This part closes the front of a servo motor and bolts it to the machine. Distances run back from the mounting face, on the shaft's axis.

- Machine: four M8 on a 130 mm circle, at 45°; pilot 110 mm (+0.013/−0.010), 3 mm high.
- Motor housing: end face at 14 mm, bore 99 JS7, joint tight to dust. Four M5 bolts arrive from behind at (±34, ±51) and end at 5 mm.
- Ball bearing 62 × 17: front face at 6 mm, carries 1044 N radially. It must stand 0.25 mm proud at the back, under an 80 mm cap with three M3 screws at radius 35, at 30°, 150° and 270°.
- A circlip 33 mm across must pass from the front.
- A 5 mm pin slides in from behind at (−51.5, 36.2), 7.5 mm deep.
- A shaft guard: two M4 at (0, ±39).
- An M3 × 6 set screw in the flange's top edge, at x = −45 and 7 mm back, stands 2 mm proud.
- An optional shaft seal, 40 × 7, goes in from the front.
- Winding begins at 27 mm.
- Peak torque 20.3 N m; 70 mm of room from the axis to each side.
- 3,000 a year.

Bearing seat, pilot and housing fit must share one axis, so one piece carries all three. At 3,000 a year it is die cast in A380, and only its fits, joint faces and holes are machined.

The flange is 118 mm square and 14 mm thick, with nearly 8 mm between each bolt hole and the edge. Much thicker than the web, it is hollowed from behind, outside the spigot, to 3.5 mm from the mounting face. In front, a recess between the 60 mm hub and the pilot leaves a 4.5 mm web. Six ribs in front, and six behind turned by 30°, stiffen it under the bearing's load.

A spigot 6 mm long centres the housing and carries an O-ring groove. The bearing seat is 16.75 mm deep for a 17 mm bearing, so the cap clamps the ring and not the hub. A 40 mm bore lets the circlip through. The pin's hole is 5.2 mm wide and ends 2 mm beyond its tip.

The model, in CadQuery:

```python
"""Front shield. z = 0 is the mounting face and z points forward, so distances back are negative; seen from the front, x points right and y up."""

import math
import cadquery as cq

STOCK = 0.6  # on machined faces of die castings
DRAFT_OUT, DRAFT_IN, DRAFT_PIN = 1.5, 3, 2.5
LEAD_IN = 0.6
SHIELD_PLAY = 0.01  # the spigot centres the housing: a transition fit, which the four M5 bolts draw home
GLAND_W = 2.15
GLAND_DEPTH = 1.1
PITCH = {3: 0.5, 4: 0.7}
CORED = {5: 3.9}  # leads for the tap drills
FLANGE, FLANGE_T, FLANGE_R = 118, 14, 2
BOLT_CIRCLE, BOLT_HOLE = 130, 10
PILOT_D, PILOT_H = 110, 3
RECESS_D, RECESS_Z, WEB_T = 94, -4, 4.5
HUB_D, SEAL_SEAT_D = 60, 40  # the seat takes the optional shaft seal, 40 x 7
RIBS, RIB_T, RIB_TOP = 6, 2.5, 0.5
PRY_W, PRY_DEPTH = 4, 2
GUARD_R, GUARD_DEPTH = 39, 6
FRONT_HUB_D, INNER_RIB_END = 74, -16
CAP_OD = 80
CAP_NIP = 0.25
CAP_SCREW_R = 35
CAP_SCREW_ANGLES = (30, 150, 270)
CAP_BOSS_D = 7
SPIGOT_H, SPIGOT_BORE = 6, 91
TIE_X = 34
TIE_Y = 51
TIE_MOUTH_D = 7
TIE_MOUTH = 2.5
GRUB_X = -45
GRUB_Z = -7
FLANGE_POCKET, FLANGE_POCKET_R, FLANGE_POCKET_Z = [(56.5, 32, 1.5), (46.5, 32, 4), (29, 49.5, 4), (29, 56.5, 1.5)], 51.5, -3.5
CORNER_CORES, CORNER_CORE_D = ((53.5, 53.5), (39.8, 54)), 4.6
FRONT_BEARING = (25, 62, 17, 36.6)
FRONT_BEARING_Z = -6
SEAT_FIT = 0.01
FRONT_BORE = 99
ROD_X = -51.5
ROD_Y = 36.2
ROD_HOLE = (5.2, 9.5)
FRONT_BEARING_END = FRONT_BEARING_Z - FRONT_BEARING[2]
FRONT_HUB_END = FRONT_BEARING_END + CAP_NIP


def slope(angle):
    return math.tan(math.radians(angle))


def polar(radius, angle):
    return radius * math.cos(math.radians(angle)), radius * math.sin(math.radians(angle))


def mirrored(quarter):
    """A whole outline from its first quarter, counterclockwise."""
    half = [*quarter, *((-p[0], *p[1:]) for p in reversed(quarter))]
    return [*half, *((p[0], -p[1], *p[2:]) for p in reversed(half))]


def corners(x, y):
    return mirrored([(x, y)])


def seat(point, outward):
    """Where a fastener sits: z points out of the work."""
    return cq.Plane(point, normal=outward).location


def from_rear(x, y, z):
    return cq.Location((x, y, z), (180, 0, 0))


BOLT_HOLES = [polar(BOLT_CIRCLE / 2, 45 + 90 * k) for k in range(4)]
TIE_HOLES = corners(TIE_X, TIE_Y)
GUARD_HOLES = [(0, GUARD_R), (0, -GUARD_R)]
GRUB_SEAT = seat((GRUB_X, FLANGE / 2, GRUB_Z), (0, 1, 0))
CAP_HOLES = [polar(CAP_SCREW_R, angle) for angle in CAP_SCREW_ANGLES]
ROD_SEAT = from_rear(ROD_X, ROD_Y, -FLANGE_T)
THREAD_DEPTH = {"cap": 7.6, "grub": 4.8}
FRONT_SPIGOT_R = (FRONT_BORE - SHIELD_PLAY) / 2
FRONT_SEAT_R = (FRONT_BEARING[1] + SEAT_FIT) / 2
FRONT_SPIGOT_END = -FLANGE_T - SPIGOT_H
FRONT_GLAND_Z = -FLANGE_T - 2.6
PAST_FLANGE = 85
FLANGE_FACE = [(SEAL_SEAT_D / 2 - 2, PILOT_H), (PILOT_D / 2 - LEAD_IN, PILOT_H), (PILOT_D / 2, PILOT_H - LEAD_IN), (PILOT_D / 2, 0), (PAST_FLANGE, 0)]
FLANGE_BACK = [(SPIGOT_BORE / 2 - 2, FRONT_SPIGOT_END), (FRONT_SPIGOT_R - LEAD_IN, FRONT_SPIGOT_END), (FRONT_SPIGOT_R, FRONT_SPIGOT_END + LEAD_IN),
               (FRONT_SPIGOT_R, -FLANGE_T), (PAST_FLANGE, -FLANGE_T)]
FRONT_SEAT = [(FRONT_SEAT_R + LEAD_IN, FRONT_HUB_END), (FRONT_SEAT_R, FRONT_HUB_END + LEAD_IN), (FRONT_SEAT_R, FRONT_BEARING_Z),
              (SEAL_SEAT_D / 2, FRONT_BEARING_Z), (SEAL_SEAT_D / 2, PILOT_H + 1)]


def polygon(points):
    """A sketch through the points; a third number rounds that corner."""
    sketch = cq.Sketch().polygon([p[:2] for p in (*points, points[0])])
    for x, y, *radius in points:
        if radius:
            sketch = sketch.reset().vertices(cq.selectors.NearestToPointSelector((x, y, 0))).fillet(radius[0])
    return sketch.reset()


def spin(points):
    return cq.Workplane("XZ").placeSketch(polygon(points)).revolve(360, (0, 0, 0), (0, 1, 0))


def band(r0, r1, z0, z1):
    return spin([(r0, z0), (r1, z0), (r1, z1), (r0, z1)])


def face_off(contour, z):
    """All between a contour and the level z."""
    return spin([*contour, (contour[-1][0], z), (contour[0][0], z)])


def bore_out(contour):
    """All between a contour and the axis."""
    return spin([*contour, (0, contour[-1][1]), (0, contour[0][1])])


def gland(radius, z):
    return band(radius - GLAND_DEPTH, radius + 0.1, z - GLAND_W / 2, z + GLAND_W / 2)


def place(shape, seats):
    """A copy of the shape at each seat."""
    return cq.Workplane().newObject([shape.moved(s) for s in seats])


def blind(seats, d, depth):
    """Blind holes that end in the drill's point."""
    cutter = spin([(0, 0.5), (d / 2, 0.5), (d / 2, -depth), (0, -depth - d / 2 * slope(31))])
    return place(cutter.val(), seats)


def core_depth(size, depth):
    return depth + 1.6 * PITCH[size]


def tap(seats, size, depth):
    """Blind tapped holes: the thread, the tap drill below it, and the drill's point."""
    core, floor = (size - PITCH[size]) / 2, -core_depth(size, depth)
    cutter = spin([(0, 0.5), (size / 2, 0.5), (size / 2, -depth), (core, -depth), (core, floor), (0, floor - core * slope(31))])
    return place(cutter.val(), seats)


def level(points, z):
    return [cq.Location((x, y, z)) for x, y in points]


def rear_level(points, z):
    return [from_rear(x, y, z) for x, y in points]


def cored(seats, d, depth):
    """Tapered holes that the die's pins leave, d across at the mouth."""
    pin = cq.Solid.makeCone(d / 2, d / 2 - depth * slope(DRAFT_PIN), depth, cq.Vector(0, 0, 0), cq.Vector(0, 0, -1))
    return place(pin, seats)


def make_front_shield_casting():
    parting, top, inside = -FLANGE_T - STOCK, PILOT_H + STOCK, RECESS_Z - WEB_T
    spigot_end, hub_end, lean = FRONT_SPIGOT_END - STOCK, FRONT_HUB_END - STOCK, slope(DRAFT_IN)
    recess, room, hub = (top - RECESS_Z) * lean, (inside - spigot_end) * lean, (inside - hub_end) * lean

    flange = (
        cq.Workplane(origin=(0, 0, parting))
        .placeSketch(cq.Sketch().rect(FLANGE, FLANGE).vertices().fillet(FLANGE_R).reset())
        .extrude(FLANGE_T + 2 * STOCK, taper=DRAFT_OUT)
        .cut(cq.Workplane(origin=(0, 0, parting - 1)).circle(RECESS_D / 2 + 1).extrude(FLANGE_T + 2 * STOCK + 2))
    )
    # pilot, recess, web, bearing hub and spigot
    body = spin([(SEAL_SEAT_D / 2 - STOCK, top), (HUB_D / 2, top), (HUB_D / 2 + recess, RECESS_Z, 1), (RECESS_D / 2 - recess, RECESS_Z, 1), (RECESS_D / 2, top),
                 (PILOT_D / 2 + STOCK, top), (PILOT_D / 2 + STOCK + 0.2, 0), (FRONT_SPIGOT_R + STOCK + 0.3, parting + 0.5), (FRONT_SPIGOT_R + STOCK, spigot_end),
                 (SPIGOT_BORE / 2, spigot_end), (SPIGOT_BORE / 2 - room, inside, 1.5), (FRONT_HUB_D / 2 + hub, inside, 1.5), (FRONT_HUB_D / 2, hub_end),
                 (FRONT_SEAT_R - 0.4, hub_end), (FRONT_SEAT_R - 1.1, FRONT_BEARING_Z - STOCK, 0.8), (SEAL_SEAT_D / 2 - STOCK - 0.5, FRONT_BEARING_Z - STOCK)])
    ribs = (
        cq.Workplane(origin=(0, 0, RECESS_Z))
        .polarArray((HUB_D + RECESS_D) / 4, 0, 360, RIBS)
        .rect((RECESS_D - HUB_D) / 2 + 4, RIB_T + 0.5)
        .extrude(RIB_TOP - RECESS_Z, taper=DRAFT_IN)
    )
    # inner ribs, two with a boss for the guard's screws
    inner_ribs = (
        cq.Workplane()
        .polarArray((FRONT_HUB_D + SPIGOT_BORE) / 4, 30, 360, RIBS)
        .rect((SPIGOT_BORE - FRONT_HUB_D) / 2 + 4, RIB_T + 1.5)
        .extrude(inside - INNER_RIB_END, taper=DRAFT_IN)
        .rotate((0, 0, 0), (1, 0, 0), 180)
        .translate((0, 0, inside))
    )
    guard_bosses = place(cq.Solid.makeCone(4.2, 3.8, inside - INNER_RIB_END), rear_level(GUARD_HOLES, inside))
    # bosses for the bearing cap's screws
    cap_bosses = place(cq.Solid.makeCone(CAP_BOSS_D / 2 + hub, CAP_BOSS_D / 2, inside - hub_end), rear_level(CAP_HOLES, inside))

    # notch to pry a seal out
    notch_l, notch_h = (HUB_D - SEAL_SEAT_D) / 2 + 4, PRY_DEPTH + 1
    spread = 2 * notch_h * slope(2 * DRAFT_IN)
    notch = (
        cq.Workplane(origin=(-(HUB_D + SEAL_SEAT_D) / 4, 0, PILOT_H - PRY_DEPTH))
        .rect(notch_l, PRY_W)
        .workplane(offset=notch_h)
        .rect(notch_l + spread, PRY_W + spread)
        .loft(ruled=True)
    )

    # pocket around the spigot, narrower towards its floor
    pocket_h = FLANGE_POCKET_Z - parting
    mouth = polygon(mirrored(FLANGE_POCKET)).wires().val()
    floor = mouth.offset2D(-pocket_h * lean, "intersection")[0].translate(cq.Vector(0, 0, pocket_h))
    pocket = (
        cq.Workplane(obj=cq.Solid.makeLoft([mouth, floor]))
        .cut(cq.Workplane(obj=cq.Solid.makeCone(FLANGE_POCKET_R, FLANGE_POCKET_R + pocket_h * lean, pocket_h)))
        .translate((0, 0, parting))
    )

    return (
        flange.union(body)
        .union(ribs)
        .union(inner_ribs)
        .union(guard_bosses)
        .union(cap_bosses)
        .cut(notch)
        .cut(pocket)
        .cut(cored(rear_level(mirrored(CORNER_CORES), parting), CORNER_CORE_D, pocket_h))
        .cut(cored(rear_level(corners(ROD_X, ROD_Y), parting), CORED[5], ROD_HOLE[1]))
    )


result = (
    make_front_shield_casting()
    .cut(face_off(FLANGE_FACE, PILOT_H + 2))
    .cut(face_off(FLANGE_BACK, FRONT_SPIGOT_END - 2))
    .cut(cq.Workplane(origin=(0, 0, FRONT_HUB_END)).circle(CAP_OD / 2).extrude(-2))
    .cut(bore_out(FRONT_SEAT))
    .cut(gland(FRONT_SPIGOT_R, FRONT_GLAND_Z))
    .copyWorkplane(cq.Workplane("XY"))
    .pushPoints(BOLT_HOLES)
    .hole(BOLT_HOLE)
    .pushPoints(TIE_HOLES)
    .cboreHole(5, TIE_MOUTH_D, TIE_MOUTH)
    .cut(tap(level(GUARD_HOLES, RECESS_Z), 4, GUARD_DEPTH))
    .cut(tap(rear_level(CAP_HOLES, FRONT_HUB_END), 3, THREAD_DEPTH["cap"]))
    .cut(blind([ROD_SEAT], *ROD_HOLE))
    .cut(tap([GRUB_SEAT], 3, THREAD_DEPTH["grub"]))
)
```
